A toy robot dog needs a tail that bends when the dog rolls over it or a child grabs it, and that stays on under a 70 N pull. It leaves the back through an oval hole 11.1 mm long and 12.1 mm wide, cut vertically through a 2 mm wall that falls 28° to the rear, and can be fitted from inside before the body is closed; measured from the hole's centre on the outer surface, the flat roof of a drive lies 7.8 mm below, and the carton leaves 50 mm behind. Two motor leads run along that roof, 4 mm to each side of the middle, and stand about 1.1 mm above it; they end at terminals 2.6 mm behind the hole's centre. We need 200,000 a year, for use indoors.

A tail that must bend and still hold wants a tough elastomer, so it is moulded in TPE of Shore 90 A. It is drawn through the hole from inside until a flange meets the underside of the wall. No screw or glue is needed.

The flange is an oval of about 16 × 21 mm. It reaches more than 4 mm past the hole in front and at the sides, but only 0.5 mm behind. The tail is thinnest at about 8.2 mm across, where 70 N gives 1.3 MPa.

A push is the opposite case. A small keel under the flange ends about 0.4 mm above the drive's roof, so the tail can't be pushed into the body. It is 3 mm wide and comes down between the motor's leads.

The neck is 0.08 mm larger than the hole and sits tight. A 2.8 mm core runs up the root, where the rubber would otherwise be thickest and sink most. The tail curves up and back, and its tip is 33 mm behind the hole.

The model, in FreeCAD:

```python
"""Tail. It is drawn through the back from inside: its flange takes a pull, and its keel meets the gearbox under a push.

x runs to the rear and z up. The hole's centre on the outer surface lies at TAIL_ROOT, not at the origin.
"""

import math

import FreeCAD as App
import Part
from FreeCAD import Vector

WALL = 2.0
DRAFT = 0.7
TORSO = ((-68, 11, -9, 0, 32, 2.4, 2.5), (-62, 25, -16, 0, 50, 2.8, 2.5), (-46, 30, -23, 0, 53, 3, 2.4),
         (-29, 28, -28, 0, 48, 3, 2.4), (-19, 25.5, -31, 0, 34, 3, 2.5), (-4, 23.5, -33, 0, 34, 3, 2.5),
         (16, 27, -31, 0, 39, 3, 2.7), (36, 30, -25, 0, 43, 2.8, 2.8), (57, 30, -19, 0, 33, 2.7, 2.5),
         (67, 19, -11, 0, 19, 2.4, 2.2))
TAIL_ROOT, TAIL_TILT, TAIL_NECK = (48.4, 0, 36.3), 28, (5.6, 6.1)
TAIL_FLANGE, TAIL_FLANGE_X, TAIL_FLANGE_DEPTH, TAIL_FLOOR = (8.2, 10.5), 46.3, 4.4, 28.9  # under the back's wall
TAIL_KEEL, TAIL_KEEL_AT = (6, 3), (44, 0, TAIL_FLOOR)  # over the hind gearbox
TAIL_CORE_D, TAIL_CORE_AT = 2.8, (49.6, 0, 43)  # cores its root
TAIL = ((46, 31.5, 6.6, 66), (49.6, 38.5, 5.6, 62), (54.3, 45.2, 4.3, 48), (63, 50.2, 4, 18), (72.5, 51.2, 4.5, -3),
        (79, 49, 5.3, -18), (81.5, 48, 3, -22), (81.5, 48, 0.4, -22))
X, Y, Z = Vector(1, 0, 0), Vector(0, 1, 0), Vector(0, 0, 1)
SLOPE = math.tan(math.radians(DRAFT))


def spline_row(rows, t):
    """The row at t on the smooth curve (a cubic B-spline) that has these rows as its cage."""
    knots, k = [0, 0, 0, *range(len(rows) - 2), *[len(rows) - 3] * 3], min(int(t), len(rows) - 4)
    near = list(rows[k:k + 4])
    for level in (1, 2, 3):
        for j in range(3, level - 1, -1):
            share = (t - knots[j + k]) / (knots[j + k + 4 - level] - knots[j + k])
            near[j] = [a + share * (b - a) for a, b in zip(near[j - 1], near[j])]
    return near[3]


def evenly(rows, strides, count):
    """So many rows at even steps along the given ones."""
    run = [0]
    for stride in strides:
        run.append(run[-1] + stride)
    spots, i = [], 0
    for k in range(count):
        s = run[-1] * k / count
        while run[i + 1] <= s:
            i += 1
        spots.append([a + (b - a) * (s - run[i]) / strides[i] for a, b in zip(rows[i], rows[i + 1])])
    return spots


def loop(points):
    curve = Part.BSplineCurve()
    curve.interpolate(Points=[Vector(*p) for p in points], PeriodicFlag=True,
                      Parameters=[float(k) for k in range(len(points) + 1)])
    return Part.Wire([curve.toShape()])


def section(count, x, y0, y1, z0, mid, z1, low, high):
    """A rounded outline across X, widest at mid; low and high say how full it is (2: an ellipse)."""
    fine = []
    for degree in range(361):
        across, up = math.sin(math.radians(degree)), -math.cos(math.radians(degree))
        power, depth = (high, z1 - mid) if up > 0 else (low, mid - z0)
        r = (abs(across) ** power + abs(up) ** power) ** (-1 / power)
        fine.append((x, (y0 + y1) / 2 + (y1 - y0) / 2 * r * across, mid + depth * r * up))
    return loop(evenly(fine, [math.dist(a, b) for a, b in zip(fine, fine[1:])], count))


def body(rows, inset, count):
    """A smooth solid along X in a cage of rows (x, y0, y1, z0, mid, z1, low, high); inset shrinks it by a wall."""
    last, cage = len(rows) - 1, []
    for k, row in enumerate(rows):
        before, after, row = rows[max(k - 1, 0)], rows[min(k + 1, last)], list(row)
        tip = (k == 0) - (k == last)
        for i, way in ((1, 1), (2, -1), (3, 1), (5, -1)):
            slope = abs(after[i] - before[i]) / (after[0] - before[0])
            row[i] += way * inset * (math.hypot(1, slope) - slope * abs(tip))
        row[0] += tip * inset
        cage.append(row)
    tips = [[r[0], *[(r[1] + r[2]) / 2] * 2, *[r[4]] * 3, *r[6:]] for r in (cage[0], cage[-1])]
    cage = tips[:1] + cage + tips[1:]
    start, end = 0.02, len(cage) - 3 - 0.02
    fine = [spline_row(cage, start + (end - start) * k / 1000) for k in range(1001)]
    strides = [math.hypot(b[0] - a[0], max(abs(b[i] - a[i]) for i in (1, 2, 3, 5))) for a, b in zip(fine, fine[1:])]
    steps = 4 * len(cage)
    sections = [section(count, *row) for row in [*evenly(fine, strides, steps), fine[-1]]]
    return Part.makeLoft(sections, True, False, False, 8)


def symmetric(rows):
    return [(x, -half, half, z0, mid, z1, low, high) for x, half, z0, mid, z1, low, high in rows]


def slab(z):
    return Part.makeBox(400, 400, z[1] - z[0], Vector(-200, -200, z[0]))


def pad(at, size, length, radius):
    """An oblong feature of that size, upright on its start."""
    block = Part.makeBox(size[0], size[1], length, Vector(at[0] - size[0] / 2, at[1] - size[1] / 2, at[2]))
    upright = [e for e in block.Edges if e.BoundBox.ZLength > length / 2]
    return block.makeFillet(radius, upright)


def oval(at, radii, length):
    """An upright elliptic feature of these radii, longer along Y."""
    wires = []
    for height in (0, length):
        centre = Vector(*at) + Z * height
        ellipse = Part.Ellipse(centre + Y * radii[1], centre - X * radii[0], centre)
        wires.append(Part.Wire([ellipse.toShape()]))
    return Part.makeLoft(wires, True, True)


def past_ridge(depth, reach=45):
    """All that lies deeper than a face which looks down and falls by the draft to both sides of the parting."""
    points = [(-reach, -reach * SLOPE), (0, 0), (reach, -reach * SLOPE), (reach, 20), (-reach, 20)]
    corners = [Vector(-reach, y, -depth - down) for y, down in points]
    return Part.Face(Part.makePolygon(corners + corners[:1])).extrude(X * (2 * reach))


TAIL_SEAT = App.Placement(Vector(*TAIL_ROOT), App.Rotation(Y, TAIL_TILT)).toMatrix()


def trunk(inset):
    return body(symmetric(TORSO), inset, count=36)


def tail_neck():
    return oval((TAIL_ROOT[0], 0, TAIL_FLOOR), TAIL_NECK, 14)


def tail_core(length):
    return Part.makeCone(TAIL_CORE_D / 2, TAIL_CORE_D / 2 + length * SLOPE, length, Vector(*TAIL_CORE_AT), -Z)


rows = [spline_row(TAIL, (len(TAIL) - 3) * (1 - (1 - k / 24) ** 1.3)) for k in range(25)]
circles = []
for x, z, radius, slope in rows:
    along = Vector(math.cos(math.radians(slope)), 0, math.sin(math.radians(slope)))
    circle = Part.Wire([Part.makeCircle(radius)])
    circle.Placement = App.Placement(Vector(x, 0, z), App.Rotation(Y, along.cross(Y), along, "ZXY"))
    circles.append(circle)
tail = Part.makeLoft(circles, True, False, False, 8)
tail = tail.common(slab(z=(0, 200)).transformed(TAIL_SEAT))

root = oval((TAIL_FLANGE_X, 0, TAIL_FLOOR), TAIL_FLANGE, 14).common(trunk(WALL + 0.03))
root = root.fuse(tail_neck().common(slab(z=(-20, 0)).transformed(TAIL_SEAT)))
root = root.cut(past_ridge(TAIL_FLANGE_DEPTH).transformed(TAIL_SEAT))
keel = pad(TAIL_KEEL_AT, TAIL_KEEL, 8, radius=1)
root = root.fuse(keel.common(slab(z=(-20, 1 - TAIL_FLANGE_DEPTH)).transformed(TAIL_SEAT))).removeSplitter()

tail = tail.fuse(root).removeSplitter()
tail = tail.cut(tail_core(TAIL_CORE_AT[2] - TAIL_FLOOR + 1))

result = tail.removeSplitter()
Part.show(result)
```
